A small servo motor drives a hollow tube in a robot's elbow by a toothed belt. Design the piece that carries the motor and lets the belt be tensioned.

Datum: the tube's axis; positions are (sideways, up) in mm.
- Four posts with M4 threads in their ends, at (±24.5, 19) and (±24.5, 43).
- Motor at (0, 36) when the belt is tight. It must slide 2 mm down to slacken the belt and 1 mm up to tighten it.
- Motor: 40 mm square, 0.54 kg, with a 30 mm pilot 2.5 mm high. Its two M4 screws stand diagonally on a 46 mm circle and reach 5 mm past its flange.
- The tube's pulley has a hub of 31 mm diameter, which ends 0.5 mm from the post ends. Stay outside its circle in every position.
- On its way in, the piece passes two bosses of 6 mm radius at (±33, 33).
- Belt load: 0.96 N m peak at a pitch radius of 16.2 mm, plus pretension.
- Dry, closed room. 300 per year.

The motor has to slide in one plane and then stay put, which a flat plate with slots does. It is laser cut from 5 mm S235, which gives the motor's M4 screws 5 mm of thread. The 30 mm pilot, threads and slots are milled, and the plate is zinc plated.

Four slots, 4.5 mm wide with 3 mm of travel, sit over the posts. They are set 0.5 mm off centre, so that the travel divides into 2 mm down and 1 mm up. Peak belt force is 0.96 / 0.0162 = 59 N, and friction under four M4 screws holds many times that.

The outline follows the neighbours. The lower edge is an arch of 18 mm radius round the tube's axis, 2.5 mm outside the hub. Sliding down uses up 2 mm of that, and the screws' play at the slots' ends another 0.25 mm, which leaves 0.25 mm outside the hub at the stop. An arch of 17.5 mm would allow for the slide alone, and would lie 0.25 mm inside the hub's circle there. Each side has a hollow of 7.5 mm radius, which passes the bosses with 1.5 mm to spare. Over the ears the plate is 58 mm wide.

CAD program (CadQuery, mm):

```python
"""J4 motor plate."""

import math
import cadquery as cq

ELBOW_OFFSET = 65
FRAME_PILOT, FRAME_CIRCLE, FRAME_SCREW, FRAME_HOLES = 30, 46, 4, 2
J4_PULLEY_HUB = 31
CLEAR = 4.5  # ISO 273
CAP_SCREW = (33, 98)
J4_CENTRES = 36
J4_POSTS = (24.5, 19, 43)
J4_EAR = 4.5
J4_MOTOR_PLATE = 5
J4_TRAVEL = (-2, 1)
J4_ARCH_GAP = 0.5  # between arch and hub after the slide down; the screws' play in the slots takes half of it
SLOT_TRAVEL = 3


def chain(circles):
    """A closed outline that runs counter-clockwise round circles (x, y, r) and along their tangents; a negative r is a hollow."""
    normals = []
    for (ax, ay, ra), (bx, by, rb) in zip(circles, circles[1:] + circles[:1]):
        normals.append(math.atan2(by - ay, bx - ax) - math.acos((ra - rb) / math.hypot(bx - ax, by - ay)))

    def on(k, turn):
        x, y, r = circles[k]
        return x + r * math.cos(turn), y + r * math.sin(turn)

    outline = cq.Workplane("XY").moveTo(*on(0, normals[-1]))
    for k, (_, _, r) in enumerate(circles):
        a, b = normals[k - 1], normals[k]
        sweep = (b - a) % math.tau if r > 0 else -((a - b) % math.tau)
        outline = outline.threePointArc(on(k, a + sweep / 2), on(k, b)).lineTo(*on((k + 1) % len(circles), b))
    return outline.close()


def mirrored(half):
    """An outline from its right half, which runs from the bottom upward."""
    return half + [(-x, y, r) for x, y, r in half[::-1] if x]


J4_POST_PLACES = [(way * J4_POSTS[0], z) for way in (1, -1) for z in J4_POSTS[1:]]
J4_WAIST = (CAP_SCREW[0], CAP_SCREW[1] - ELBOW_OFFSET, -7.5)  # lets the plate pass the two bosses
J4_SLOTS = [(J4_CENTRES - z + sum(J4_TRAVEL) / 2, y) for y, z in J4_POST_PLACES]


def j4_motor_plate_outline():
    """Its origin is the motor's axis, and its x points down, toward the tube's axis; its lower edge arches over the hub of the tube's pulley."""
    corner, (y, low, high) = FRAME_CIRCLE / 8 ** 0.5, J4_POSTS
    arch = (0, 0, J4_TRAVEL[0] - J4_PULLEY_HUB / 2 - J4_ARCH_GAP)
    half = [
        arch,
        (y, low - J4_TRAVEL[1], J4_EAR),
        J4_WAIST,
        (y, high - J4_TRAVEL[1], J4_EAR),
        (y, high - J4_TRAVEL[0], J4_EAR),
        (corner, J4_CENTRES + corner, 4),
    ]
    return [(J4_CENTRES - z, u, r) for u, z, r in mirrored(half)]


result = (
    chain(j4_motor_plate_outline())
    .extrude(J4_MOTOR_PLATE)
    # motor pilot
    .faces(">Z").workplane(origin=(0, 0, 0))
    .hole(FRAME_PILOT)
    # motor screws
    .faces(">Z").workplane(origin=(0, 0, 0))
    .polarArray(FRAME_CIRCLE / 2, 45, 360, FRAME_HOLES)
    .hole(FRAME_SCREW)
    # tensioning slots
    .faces(">Z").workplane(origin=(0, 0, 0))
    .pushPoints(J4_SLOTS)
    .slot2D(SLOT_TRAVEL + CLEAR, CLEAR)
    .cutThruAll()
)
```
